We need the foot of a robot arm, 100 a year. It joins the first rotary joint to a mount. Take the mounting face as z = 0 and angles from one bolt.

Below: four M8 bolts on Ø132 at 0, 90, 180 and 270°, and two 8 mm pins on the same circle at 10 and 190°. The bolts must come out upward with the arm in place. A cover hangs underneath on four M3 screws on Ø111, in line with the bolts.

Above: the joint's face lies at z = 92. It is Ø106 and should run on flush. It has a pilot Ø80, 2.5 high, twelve M4 screws on Ø90 at −5° and every 30° on, and a 3 mm dowel at 70° that stands out 4 mm. Wires pass up the middle.

A small socket, M8 × 1, sits in the side at 158°, 11 mm up. An emergency stop brings 240 N m of bending and 200 N m of twist. Stay within Ø160.

Turned from solid, this would start as a 4.3 kg slug and mostly become chips, so I sand-cast it in A356 and machine only the faces, holes and threads.

It is a hollow flare from Ø149 down to Ø106, with walls of 6 to 7 mm. The M8 bolts stand outside the joint's Ø106, so each gets a V-shaped pocket, open upward and outward, with 2° of draft and about 8 mm of metal behind it. A Ø17 spot face gives the washer a true seat. At 240 N m a bolt sees 240/0.132 = 1.8 kN.

The top closes to a ring 14 mm thick round a Ø74 opening. That takes M4 threads 9 mm deep, enough for soft cast metal: the most loaded screw pulls 4 × 240/(12 × 0.09) = 890 N. The bolt bosses also hold the cover's M3 threads. The pin holes are reamed 8 mm deep. A cable notch, 16 wide and 21 high, opens the rim at 135°.

The model, in CadQuery:

```python
"""Base."""

import math
import cadquery as cq

POSE_BASE = -35
BASE_D, BASE_H, BASE_RIM, BASE_NECK, BASE_WALL = 149, 92, 22, 82, 6
BASE_PCD, BASE_ANGLES = 132, (0, 90, 180, 270)  # four M8
BASE_PIN = 8
BASE_PIN_ANGLES = (10, 190)
POCKET_FLOOR, POCKET_R, POCKET_HALF_ANGLE, POCKET_DRAFT, POCKET_FILLET, SPOT_D, SPOT_DEPTH = 28, 9, 48, 2, 2, 17, 1.6
NOTCH_ANGLE, NOTCH_W, NOTCH_H = 135, 16, 21
RIM_SOCKET_ANGLE = 158
RIM_SOCKET_Z = 11
RIM_THREAD = 8
RIM_SPOT = 12
RIM_SINK = 2
COVER_PCD = 111
COVER_THREAD = 7
LARGE_OD, LARGE_WINDOW = 106, 74
LARGE_SCREWS, LARGE_M, LARGE_PCD, LARGE_THREAD, LARGE_PILOT = 12, 4, 90, 9, 80  # bolt circle of the joint
LEAD_IN = 0.5
PRESS = 0.02
RECESS_H = 3
DOWEL_D = 3
DOWEL_HOLE = 5
OUTPUT_ANGLES = [360 / LARGE_SCREWS * k for k in range(LARGE_SCREWS)]  # screws to the neighbour, reached through the scallops
DOWEL_ANGLE = 90 + 180 / LARGE_SCREWS
MARK_D, MARK_L, MARK_DEPTH = 2, 3, 0.6  # zero marks, on both sides of each joint's seam
STOCK, CORE_R = 1.5, 2.5  # on machined faces of castings; in their cored corners
ELBOW_RING = 14
PITCH = {3: 0.5, 4: 0.7}
CLEARANCE = {8: 9}


def polar(r, angle):
    return r * math.cos(math.radians(angle)), r * math.sin(math.radians(angle))


def circle_of(pcd, angles):
    return [polar(pcd / 2, a) for a in angles]


def level(z):
    return cq.Plane(origin=(0, 0, z), xDir=(1, 0, 0), normal=(0, 0, 1))


def radial(r, angle, z):
    """A place at radius r whose z points outward."""
    return cq.Plane(origin=(*polar(r, angle), z), xDir=(0, 0, -1), normal=(*polar(1, angle), 0))


def holes(part, plane, points, d, depth):
    """Holes that go down the plane's z."""
    return part.copyWorkplane(cq.Workplane(plane)).pushPoints(points).hole(d, depth)


def tapped(part, plane, points, m, depth):
    """Blind threads, drilled two pitches deeper."""
    part = holes(part, plane, points, m, depth)
    return holes(part, plane, points, m - PITCH[m], depth + 2 * PITCH[m])


def reamed(part, plane, points, d, depth):
    """Blind holes for pins, drilled a little deeper."""
    part = holes(part, plane, points, d, depth)
    return holes(part, plane, points, round(d) - 0.2, depth + 0.6)


def bolt_face(part, face):
    """The face that a drive unit's output is bolted to: recess for its pilot, threads and dowel hole."""
    part = holes(part, face, [(0, 0)], LARGE_PILOT, RECESS_H)
    lead_in = cq.Solid.makeCone(LARGE_PILOT / 2, LARGE_PILOT / 2 + LEAD_IN, LEAD_IN, cq.Vector(0, 0, BASE_H - LEAD_IN))
    part = part.cut(cq.Workplane(obj=lead_in))
    part = tapped(part, face, circle_of(LARGE_PCD, OUTPUT_ANGLES), LARGE_M, LARGE_THREAD)
    return reamed(part, face, circle_of(LARGE_PCD, [DOWEL_ANGLE]), DOWEL_D + PRESS, DOWEL_HOLE)


def pocket(r, z, height):
    """A V shape with a round root of radius r, which widens upward by the draft."""
    x, y = polar(r, 90 + POCKET_HALF_ANGLE)
    dx, dy = polar(36, POCKET_HALF_ANGLE)
    bottom = (
        cq.Workplane(level(z))
        .moveTo(x, y)
        .threePointArc((-r, 0), (x, -y))
        .lineTo(x + dx, -y - dy)
        .lineTo(x + dx, y + dy)
        .close()
        .val()
    )
    top = bottom.offset2D(height * math.tan(math.radians(POCKET_DRAFT)), "intersection")[0]
    return cq.Workplane(obj=cq.Solid.makeLoft([bottom, top.moved(cq.Location((0, 0, height)))], True))


def at_bolts(body):
    """The body about each base bolt."""
    shape = body.val()
    return cq.Workplane("XY").polarArray(BASE_PCD / 2, 0, 360, len(BASE_ANGLES)).eachpoint(lambda loc: shape.moved(loc))


def base_room():
    """The hollow of the base, which leaves a boss round each bolt pocket."""
    inner, ceiling = BASE_D - 2 * BASE_WALL, BASE_H - ELBOW_RING
    room = (
        cq.Workplane("XZ")
        .polyline([
            (0, 0),
            (inner / 2, 0),
            (inner / 2 - 0.8, BASE_RIM - 2),
            (LARGE_OD / 2 - 5, ceiling - 2),
            (LARGE_OD / 2 - 7, ceiling),
            (LARGE_WINDOW / 2, ceiling),
            (LARGE_WINDOW / 2 - 0.5, BASE_H + STOCK),
            (0, BASE_H + STOCK),
        ])
        .close()
        .revolve(360, (0, 0, 0), (0, 1, 0))
        .cut(at_bolts(pocket(POCKET_R + 7, -STOCK - 1, BASE_H)))
    )
    return room.edges().filter(lambda e: e.geomType() == "BSPLINE" and e.positionAt(0.5).z > 5).fillet(CORE_R)


def base_skin():
    """The flared outside, with a degree of draft on its upright bands."""
    pockets = at_bolts(pocket(POCKET_R, POCKET_FLOOR, BASE_H - POCKET_FLOOR).faces("<Z").edges().fillet(POCKET_FILLET))
    half = (
        cq.Sketch()
        .polygon([
            (0, 0),
            (BASE_D / 2, 0),
            (BASE_D / 2 - 0.45, BASE_RIM),
            (LARGE_OD / 2 + 0.2, BASE_NECK),
            (LARGE_OD / 2 - 0.03, BASE_H),
            (0, BASE_H),
            (0, 0),
        ])
        .vertices(cq.selectors.BoxSelector((1, BASE_RIM - 1, -1), (BASE_D, BASE_NECK + 1, 1)))
        .fillet(25)
    )
    return cq.Workplane("XZ").placeSketch(half).revolve(360, (0, 0, 0), (0, 1, 0)).cut(pockets)


BASE_FACE = cq.Plane(origin=(0, 0, BASE_H), xDir=(*polar(1, POSE_BASE), 0), normal=(0, 0, 1))
UNDERSIDE = cq.Plane(origin=(0, 0, 0), xDir=(1, 0, 0), normal=(0, 0, -1))  # angles run the other way here
RIM_SOCKET = radial(BASE_D / 2, RIM_SOCKET_ANGLE, RIM_SOCKET_Z)
BASE_MARKS = circle_of(LARGE_OD + MARK_D - 2 * MARK_DEPTH, [180])

base = base_skin().cut(base_room())
base = bolt_face(base, BASE_FACE)
bolts = circle_of(BASE_PCD, BASE_ANGLES)
base = holes(base, level(POCKET_FLOOR + POCKET_FILLET), bolts, SPOT_D, POCKET_FILLET + SPOT_DEPTH)
base = reamed(base, UNDERSIDE, circle_of(BASE_PCD, [-a for a in BASE_PIN_ANGLES]), BASE_PIN, BASE_PIN)
base = holes(base, level(POCKET_FLOOR), bolts, CLEARANCE[8], POCKET_FLOOR)
base = tapped(base, UNDERSIDE, circle_of(COVER_PCD, BASE_ANGLES), 3, COVER_THREAD)

# cable notch
notch = cq.Workplane(radial(BASE_D / 2 + 1, NOTCH_ANGLE, 0)).slot2D(2 * NOTCH_H, NOTCH_W).extrude(-BASE_WALL - 4)
base = base.cut(notch)

base = holes(base, RIM_SOCKET, [(0, 0)], RIM_SPOT, RIM_SINK)
base = holes(base, RIM_SOCKET, [(0, 0)], RIM_THREAD, BASE_WALL + 2)
base = holes(base, level(BASE_H), BASE_MARKS, MARK_D, MARK_L)

result = base
```
